Design the lower half of a ball joint at one end of a motion platform's leg. A hardened ball of 39.94 mm sits with its centre 42 mm above the mounting face and carries 5,000 N through small, slow swivels of up to 5 degrees; unloaded, it may lean 15. The plate below has a 24 mm centring hole and four 6.6 mm holes on a 64 mm circle; screws rise through these into an 80 mm cap above. The cap centres by a spigot of 49.9 mm, 3 mm long, and rests on a shim of 0.3 to 0.7 mm that sets the ball's play. The joint must take grease from the side while assembled. Ten are needed a year.

Small swivelling movements under load call for a soft seat against the hard ball, so the socket is turned from brass, 80 mm in diameter. The spherical seat runs from a 16 mm grease pocket up to just below the ball's equator. Its projected area is about 1,055 mm², so 5,000 N gives 4.7 MPa.

Seat and 50 mm register are bored in one chucking, which keeps cap and ball on one axis. The register is deep enough to leave a gap under the spigot equal to the shim, so the cap rests on the shim alone.

The nipple's M6 thread is high on the side. A 3 mm drilling leads down from it, and a second leads in to the pocket under the ball. Grease can leave only across the loaded seat. The shim covers the first drilling, and an M4 plug closes the second.

CAD program (FreeCAD, mm):

```python
"""Ball socket. Grease runs from the nipple down and in to the pocket under the ball, and must cross the loaded seat to get out; shim and plug shut the two drillings."""

import math
import FreeCAD as App
import Part
from FreeCAD import Vector

LEAD_IN = 0.5
SHIM_T = 0.5  # nominal: each shim is picked from 0.3 to 0.7 at assembly
PITCH = {3: 0.5, 4: 0.7, 5: 0.8, 6: 1, 8: 1.25, 10: 1.5, 12: 1.75, 16: 2}
CLEAR = {3: 3.4, 4: 4.5, 5: 5.5, 6: 6.6, 8: 9, 10: 11, 12: 13}


def polar(r, angle):
    return r * math.cos(math.radians(angle)), r * math.sin(math.radians(angle))


def circle_of(d, count, start=0):
    return [polar(d / 2, start + 360 * k / count) for k in range(count)]


JOINT_D = 80
SOCKET_H = 45
BALL_D = 40
BALL_Z = 42
CAP_PILOT = 50
GREASE_D, GREASE_DEPTH, GREASE_WAY, GREASE_R, GREASE_WAY_Z, NIPPLE_Z, NIPPLE_DEPTH = 16, 6, 3, 29, 20, 37, 8
GREASE_PLUG = 4
GREASE_PLUG_TAP = 7
JOINT_PILOT, JOINT_PILOT_H = 24, 2.5
JOINT_SCREWS = circle_of(64, 4, 45)
PILOT_PLAY = 0.1


def revolved(points):
    """A round piece from its half section (radius, z)."""
    outline = Part.makePolygon([Vector(r, 0, z) for r, z in [*points, points[0]]])
    return Part.Face(outline).revolve(Vector(0, 0, 0), Vector(0, 0, 1), 360)


def point_of(d):
    return d / 2 * math.tan(math.radians(20))


def drilled(d, depth):
    return revolved([(0, 0), (d / 2, 0), (d / 2, -depth), (0, -depth - point_of(d))])


def core_of(size, pitch=None):
    return round(size - (pitch or PITCH[size]) + 0.001, 1)


def core_depth(size, depth):
    return depth + 3 * PITCH[size]


def tapped(size, depth):
    """A blind thread, drilled three pitches deeper."""
    core, deep = core_of(size), core_depth(size, depth)
    # starts 1 mm outside, clear of the round wall
    return revolved([(0, 1), (size / 2, 1), (size / 2, -depth), (core / 2, -depth), (core / 2, -deep), (0, -deep - point_of(core))])


def facing(point, way):
    """A place whose z points along way."""
    return App.Placement(Vector(*point), App.Rotation(Vector(0, 0, 1), Vector(*way)))


def shaft_end(d, z, way, c=LEAD_IN):
    """A chamfered shaft end at z, as two points of a half section that runs upward; way is +1 for an upper end."""
    return [(d / 2, z - c), (d / 2 - c, z)] if way > 0 else [(d / 2 - c, z), (d / 2, z + c)]


def bore_end(d, z, way, c=LEAD_IN):
    """The chamfered mouth of a bore, as two points of a half section that runs downward."""
    return [(d / 2 + c, z), (d / 2, z - c)] if way > 0 else [(d / 2, z + c), (d / 2 + c, z)]


def on_ball(d, ball=BALL_D):
    """How far from the ball's centre a circle of diameter d lies on it."""
    return math.sqrt(ball**2 - d**2) / 2


GREASE_Z = BALL_Z - on_ball(GREASE_D) - GREASE_DEPTH
SOCKET_FOOT = [*shaft_end(JOINT_PILOT - PILOT_PLAY, -JOINT_PILOT_H, -1), ((JOINT_PILOT - PILOT_PLAY) / 2, 0), *shaft_end(JOINT_D, 0, -1)]
SOCKET_FACE, REGISTER_Z = SOCKET_H - SHIM_T, BALL_Z - SHIM_T  # the cap sits on the shim alone
SOCKET_REGISTER = [*bore_end(CAP_PILOT, SOCKET_FACE, 1), (CAP_PILOT / 2, REGISTER_Z), (0, REGISTER_Z)]
GREASE_RISER = SOCKET_FACE - GREASE_WAY_Z + 1

p = revolved([(0, -JOINT_PILOT_H), *SOCKET_FOOT, *shaft_end(JOINT_D, SOCKET_FACE, 1), *SOCKET_REGISTER])

# ball seat and the grease pocket under it
p = p.cut(Part.makeSphere(BALL_D / 2, Vector(0, 0, BALL_Z)))
p = p.cut(Part.makeCylinder(GREASE_D / 2, BALL_Z - GREASE_Z, Vector(0, 0, GREASE_Z)))

for x, y in JOINT_SCREWS:
    p = p.cut(Part.makeCylinder(CLEAR[6] / 2, JOINT_PILOT_H + SOCKET_H, Vector(x, y, -JOINT_PILOT_H)))

# grease nipple, riser, and the plugged way in to the pocket
p = p.cut(tapped(6, NIPPLE_DEPTH).transformed(facing((JOINT_D / 2, 0, NIPPLE_Z), (1, 0, 0)).toMatrix()))
p = p.cut(drilled(GREASE_WAY, GREASE_RISER).translated(Vector(GREASE_R, 0, SOCKET_FACE)))
p = p.cut(tapped(GREASE_PLUG, GREASE_PLUG_TAP).transformed(facing((JOINT_D / 2, 0, GREASE_WAY_Z), (1, 0, 0)).toMatrix()))
p = p.cut(Part.makeCylinder(GREASE_WAY / 2, JOINT_D / 2, Vector(0, 0, GREASE_WAY_Z), Vector(1, 0, 0)))

result = p
Part.show(result)
```
